A pair of spray nozzles hangs from each arm of a folding drone and has to swing up sideways when the arms fold. Your part holds their hinge on the arm.

The arm is a carbon fibre tube, 40 mm outside, with a 14 mm hole in its side where a 6 mm hose comes out. From the tube's axis, the hinge axis lies 44 mm toward that side and 10 mm down, parallel to the tube. The nozzle holder is 32 mm wide; a disc spring 0.7 mm thick sits at each side of it, on an M4 screw. The springs give 1.2 N m of friction, and the clamp mustn't turn on the tube under that.

The holder swings 86° and stops on the clamp at both ends. Hanging, its shoulder comes up against a flat 13 mm below the tube's axis; swung up, its horn comes down on a flat 6 mm below that axis. Both flats reach out to 34.8 mm from the tube's axis and no further, as the holder turns past them at 35.4 mm. Crop chemicals, vibration. Four per aircraft, 8,000 a year.

Seen along the tube, collar, clamping lug and hinge arm all fit in one outline. An extruded 6061 profile gives that outline, and each clamp is a 44 mm slice of it, anodised against the chemicals.

The collar has the tube's 40 mm bore and a 3.5 mm wall. It spreads its grip over the full 44 mm, which is kinder to carbon fibre than a screw through the wall. A 2 mm slit in the lug on top is drawn together by two M4 screws, threaded into its far half, so no nuts are needed.

Milling a gap of 33.4 mm into the hinge arm leaves two cheeks of 5.3 mm. The gap fits the holder and both springs, and its floor, at 34.8 mm, lets the holder turn past with 0.6 mm to spare. The stops are the underside and the top of the hinge arm, which is 7 mm thick and lies 6 to 13 mm below the tube's axis. A 14 mm hole lines up with the one in the tube for the hose. Two shallow flutes run up the collar's side.

The part in build123d (millimetres):

```python
"""Nozzle clamp."""

from math import radians, tan
from build123d import *

BOTH = (-1, 1)
CLEARANCE = {3: 3.4, 4: 4.5, 5: 5.5, 6: 6.4, 8: 8.2}
ARM_D = 40
SADDLE_R = 23.5
NOZZLE_HINGE = (-44, -10)
NOZZLE_STOP_Y = -34.8
NOZZLE_CLAMP_L = 44
NOZZLE_GAP = 33.4
NOZZLE_SLIT = 2
NOZZLE_LUG_Z = 29
NOZZLE_SCREW_X = 13
CLAMP_FLUTES, FLUTE_D, FLUTE_DEPTH, FLUTE_ARC = (-10, 10), 6, 0.6, 52
HOSE_HOLE = 14


def slope(degrees):
    return tan(radians(degrees))


def outline(points, radius=0):
    """A polygon with rounded corners."""
    with BuildSketch() as sketch:
        twice_area = sum(a[0] * b[1] - a[1] * b[0] for a, b in zip(points, [*points[1:], points[0]]))
        Polygon(*(points if twice_area > 0 else points[::-1]), align=None)
        if radius:
            fillet(sketch.vertices(), radius)
    return sketch.sketch


def oblong(x0, x1, y0, y1, radius=0):
    return outline([(x0, y0), (x1, y0), (x1, y1), (x0, y1)], radius)


def prism(sketch, start, end, plane=Plane.XY, taper=0, mode=Mode.ADD):
    """Extrudes a sketch between two heights over a plane; with taper it narrows toward the end."""
    way = plane.z_dir * (1 if end > start else -1)
    for face in (plane.offset(start) * sketch).faces():
        extrude(face if face.normal_at().dot(way) > 0 else -face, abs(end - start), taper=taper, mode=mode)


def turned(profile, at=(0, 0, 0), along=(0, 0, 1), mode=Mode.ADD):
    """Revolves a profile of (radius, height) about an axis."""
    plane = Plane(at, z_dir=along)
    revolve(plane.location * (Plane.XZ * outline(profile)), Axis(at, along), mode=mode)


def boss(at, d, length, along=(0, 0, 1), taper=0, mode=Mode.ADD):
    """A cylinder from a point; with taper a cone that narrows as it goes."""
    turned([(0, 0), (d / 2, 0), (d / 2 - length * slope(taper), length), (0, length)], at, along, mode)


def hole(at, d, depth, along=(0, 0, -1), taper=0):
    boss(at, d, depth, along, taper, Mode.SUBTRACT)


def nozzle_clamp_section():
    """A collar with a lug on top and a hinge cheek at its side."""
    with BuildSketch() as section:
        Circle(SADDLE_R)
        add(oblong(-7, 7, 0, NOZZLE_LUG_Z + 5, 1.5))
        add(oblong(NOZZLE_HINGE[0], 0, NOZZLE_HINGE[1] - 3, NOZZLE_HINGE[1] + 4))
        with Locations(NOZZLE_HINGE):
            Circle(6)
        Circle(ARM_D / 2, mode=Mode.SUBTRACT)
    return section.sketch


def flute_path():
    """Up the outer side of the collar, from a run-out under the middle to one past the arc."""
    r, top = SADDLE_R + FLUTE_D / 2 - FLUTE_DEPTH, Rot(-FLUTE_ARC, 0, 0)
    start = Rot(-FLUTE_ARC / 4, 0, 0)
    arc = [(turn * Pos(0, -r)).position for turn in (start, Rot(-FLUTE_ARC / 2, 0, 0), top)]
    ends = [(turn * Pos(0, -r, z)).position for turn, z in ((start, -7), (top, 6))]
    return Wire([Edge.make_line(ends[0], arc[0]), Edge.make_three_point_arc(*arc), Edge.make_line(arc[2], ends[1])])


half = NOZZLE_CLAMP_L / 2
with BuildPart() as part:
    prism(nozzle_clamp_section(), -half, half, Plane.YZ)
    prism(oblong(-60, NOZZLE_STOP_Y, -20, 20), -NOZZLE_GAP / 2, NOZZLE_GAP / 2, Plane.YZ, mode=Mode.SUBTRACT)
    prism(oblong(-NOZZLE_SLIT / 2, NOZZLE_SLIT / 2, 0, 40), -half, half, Plane.YZ, mode=Mode.SUBTRACT)
    hole((0, 0, 0), HOSE_HOLE, 40, (0, -1, 0))
    for x in CLAMP_FLUTES:
        path = Pos(x, 0) * flute_path()
        with BuildSketch(Plane(path @ 0, z_dir=path % 0)):
            Circle(FLUTE_D / 2)
        sweep(path=path, mode=Mode.SUBTRACT)
    hole((half, *NOZZLE_HINGE), 4.1, NOZZLE_CLAMP_L, (-1, 0, 0))
    for s in BOTH:
        hole((s * NOZZLE_SCREW_X, 0, NOZZLE_LUG_Z), CLEARANCE[4], 8, (0, -1, 0))
        hole((s * NOZZLE_SCREW_X, 0, NOZZLE_LUG_Z), 4, 8, (0, 1, 0))

result = part.part
```
